A strong compression spring drives a crank, and its fixed end has to swivel as the crank turns. You design that swivelling abutment.

Datum: outer face of the front one of two side plates. Both are 5 mm thick with an 18 mm bore, and their outer faces are 102 mm apart. The spring works outside them, with its axis 37 mm in front of the datum; a wall stands 70 mm in front. The spring is 38 mm across outside and 26 inside. Its end must rest square, 12 mm from the swivel axis. A round guide rod, 24 mm across, runs down the spring's middle and keeps it centred. Its tail, turned down to 11.9 mm, slides 44 mm through your part; the thick length stays at least 16 mm short of the spring's seat.

The force varies between 830 and 1,700 N, 10,000 times, while the part swings about 5° each way. It must not wander endways. Greased, in a closed box; 1,500 a year.

The spring sits outside the plates, so the part is a cantilever: a head under the spring and a long journal through both bores. C45 bar, turned in one piece, avoids a joint at the place that bends most.

The head is 45 mm across and 40 long. A flat milled 12 mm from the axis is then 38 mm wide, just enough for the spring. A reamed 12 mm hole through the head guides the rod.

Behind the head a neck 26 mm across ends 0.2 mm before the front plate. Its shoulder stops the part one way, and a circlip behind the rear plate the other.

The journal runs at 17.95 mm in the 18 mm bores. At the front plate's middle it bends with 1,700 x 39.5 = 67 N m. Its section modulus is 568 mm³, so the stress is 118 MPa, well within C45. Zinc plating protects it.

CAD program (build123d, mm):

```python
"""Trunnion. Turns in both side plates; the spring sits on the flat toward +x.

z runs along the swivel axis to the rear; the datum, the front plate's outer face, lies at z = -37.
"""

from math import cos, dist, radians, sin
from build123d import *

def polar(r, angle, centre=(0, 0)):
    return (centre[0] + r * cos(radians(angle)), centre[1] + r * sin(radians(angle)))


FRONT_Y, REAR_Y, PLATE_T = -32, 60, 5  # inner faces of the side plates
FRONT_OUT, REAR_OUT = FRONT_Y - PLATE_T, REAR_Y + PLATE_T
AXLE_D = 18
SPRING_Y = -74
TRUNNION_SEAT = 12
ROD_TAIL_D = 12
TRUNNION_HEAD = (45, 40)
RUN = 0.05
CUT = Mode.SUBTRACT
ON_FLOOR = (Align.CENTER, Align.CENTER, Align.MIN)


def outline(*points):
    """A closed outline through (u, v) or (u, v, corner radius)."""
    with BuildSketch() as sketch:
        Polygon(*[p[:2] for p in points], align=None)
        for r in sorted({p[2] for p in points if len(p) > 2}):
            fillet([v for v in sketch.vertices() if any(p[2:] == (r,) and dist(p[:2], (v.X, v.Y)) < 0.001 for p in points)], r)
    return sketch.sketch


def spin(*points, mode=Mode.ADD):
    """Revolves an outline of (r, z) about z."""
    revolve(Plane.XZ * outline(*points), Axis.Z, mode=mode)


def rod(d, z0, z1, mode=Mode.ADD):
    with Locations((0, 0, min(z0, z1))):
        Cylinder(d / 2, abs(z1 - z0), align=ON_FLOOR, mode=mode)


def block(xs, ys, zs, mode=Mode.ADD):
    with Locations((sum(xs) / 2, sum(ys) / 2, sum(zs) / 2)):
        Box(*(abs(b - a) for a, b in (xs, ys, zs)), mode=mode)


def groove(d, z0, z1):
    spin((d / 2, z0), (d / 2 + 3, z0), (d / 2 + 3, z1), (d / 2, z1), mode=CUT)


def cross_hole(d, z, angle=0, length=50):
    with Locations(Plane((0, 0, z), z_dir=(*polar(1, angle), 0))):
        Cylinder(d / 2, length, mode=CUT)


def break_ends(part, size=0.5):
    """Chamfers the outer rims at both ends of a turned piece."""
    rims = part.edges().filter_by(GeomType.CIRCLE).group_by(Axis.Z)
    chamfer([row.sort_by(SortBy.RADIUS)[-1] for row in (rims[0], rims[-1])], size)


CIRCLIPS = {12: (11.5, 1, 1.8), 18: (17, 1.2, 2.4), 20: (19, 1.2, 2.6), 25: (23.9, 1.2, 3)}  # groove, thickness, width


def circlip_groove(d, z, way):
    """A groove that begins at z and runs that way along the shaft."""
    groove(CIRCLIPS[d][0], *sorted((z, z + way * (CIRCLIPS[d][1] + 0.1))))


head = (SPRING_Y - TRUNNION_HEAD[1] / 2, SPRING_Y + TRUNNION_HEAD[1] / 2)
with BuildPart() as part:
    rod(TRUNNION_HEAD[0], *head)
    rod(26, head[1], FRONT_OUT - 0.2)
    rod(AXLE_D - RUN, FRONT_OUT - 0.2, REAR_OUT + 4)
    break_ends(part, 1)
    circlip_groove(AXLE_D, REAR_OUT + 0.2, 1)
    block((TRUNNION_SEAT, 25), (-25, 25), head, CUT)
    cross_hole(ROD_TAIL_D, SPRING_Y)

result = part.part
```
